A robot's wrist swings in a forked forearm at up to 650°/s, with a gear unit on one side, and on the other it needs a hollow journal for a ball bearing that takes about 150 N sideways. Measured outward from the floor of a recess in the wrist, 60 mm across and 2 mm deep, a 60 × 68 mm shaft seal sits at 3.5 to 7.5 mm and the 60 × 75 mm bearing, bonded to the journal, at 8.5 to 15.5 mm. Four M4 screws on a 52 mm circle, 17° to either side of one diameter, clamp journal and wrist to the gear unit, which gives 23 Nm at its peak; a cable bridge takes two M3 screws on that same diameter and circle, and fingers must push plugs of 11 and 9 mm through the journal into the wrist's 38 mm opening, on 300 robots a year.

Fingers and plugs want a wide bore, while the bearing fixes the outside. With a 43 mm bore, the M4 clearance holes leave 2.2 mm of wall inside and 1.7 mm outside. Walls that thin under screw heads call for steel, so the stub is turned from C45 and then drilled.

The journal is 59.9 mm across. It enters the wrist's recess, runs under the seal and leaves 0.1 mm for the bearing's bonding compound, so the bearing lines up without preload. At 15.5 mm a flange 64 mm across and 2 mm thick backs the inner ring and stays clear of the outer one.

The screws hold by friction: 23 Nm / 0.026 m / 4 = 220 N each, or 1.5 kN of clamping at 0.15, which is easy for an M4. Two blind M3 threads for the bridge lie midway between the screws of each pair, where their heads leave a lane.

The part in FreeCAD (millimetres):

```python
"""J5 idle stub."""

import math
import FreeCAD as App
import Part
from FreeCAD import Vector

Z = Vector(0, 0, 1)
LEAD_IN = 0.5
GLUE_PLAY = 0.1
BEARING_FLOAT = 0.5
PITCH = {3: 0.5}
CLEARANCE = {4: 4.5}
DRILL_POINT = 140
OUT_LEN, BARREL_LEN = 7.5, 9.5
OUT_PCD, OUT_ANGLES = 52, (73, 107, 253, 287)
BEARING_BORE, BEARING_WIDTH = 60, 7
SEAL_WIDTH = 4  # beside the idle bearing, on the stub; J5's lies on the wrist's side
FOREARM_FLOOR = 41
BOSS_HALF = 27.5
J5_STUB_FLANGE, J5_STUB_BORE = 2, 43  # the bore leaves room for a finger on each side of J6's plugs

standoff = OUT_LEN + BARREL_LEN  # from the output face to the flange's seat
idle_depth = BEARING_WIDTH + SEAL_WIDTH  # of the bore that takes an idle bearing and, beside it, its seal


def circle(pcd, angles, z=0):
    return [Vector(pcd / 2 * math.cos(math.radians(a)), pcd / 2 * math.sin(math.radians(a)), z) for a in angles]


J5_OUT_Y = FOREARM_FLOOR - standoff
J5_STUB_LEN = BOSS_HALF + idle_depth + 2 * BEARING_FLOAT - J5_OUT_Y


def half_section(profile):
    return Part.Face(Part.makePolygon([Vector(r, 0, z) for r, z in profile + profile[:1]]))


def turned(profile):
    return half_section(profile).revolve(Vector(0, 0, 0), Z, 360)


def blind_tap(d, engaged):
    """As shallow as a screw that enters so far allows, in a wall that must stay tight."""
    r, depth = d / 2, round(engaged + 1.5 * PITCH[d] + 0.1, 1)
    core, deep = d - PITCH[d], depth + 1.6 * PITCH[d]
    point = 1 / math.tan(math.radians(DRILL_POINT / 2))
    return turned([(0, -deep - core / 2 * point), (core / 2, -deep), (core / 2, -depth),
                   (r, -depth), (r, 1), (0, 1)])


J5_JOURNAL = (BEARING_BORE - GLUE_PLAY) / 2
bore = J5_STUB_BORE / 2
rim = 32
top = J5_STUB_LEN + J5_STUB_FLANGE

# (radius, z), counter-clockwise, with the square outer corners chamfered
J5_STUB = [
    (bore, LEAD_IN), (bore + LEAD_IN, 0),
    (J5_JOURNAL - LEAD_IN, 0), (J5_JOURNAL, LEAD_IN),
    (J5_JOURNAL, J5_STUB_LEN),
    (rim - LEAD_IN, J5_STUB_LEN), (rim, J5_STUB_LEN + LEAD_IN),
    (rim, top - LEAD_IN), (rim - LEAD_IN, top),
    (bore + LEAD_IN, top), (bore, top - LEAD_IN),
]
piece = turned(J5_STUB)

# output screws
cuts = [Part.makeCylinder(CLEARANCE[4] / 2, top + 2, p, Z) for p in circle(OUT_PCD, OUT_ANGLES, -1)]

# bridge screws
tap = blind_tap(3, 5)
cuts += [tap.translated(p) for p in circle(OUT_PCD, (90, 270), top)]

result = piece.cut(cuts)
Part.show(result)
```
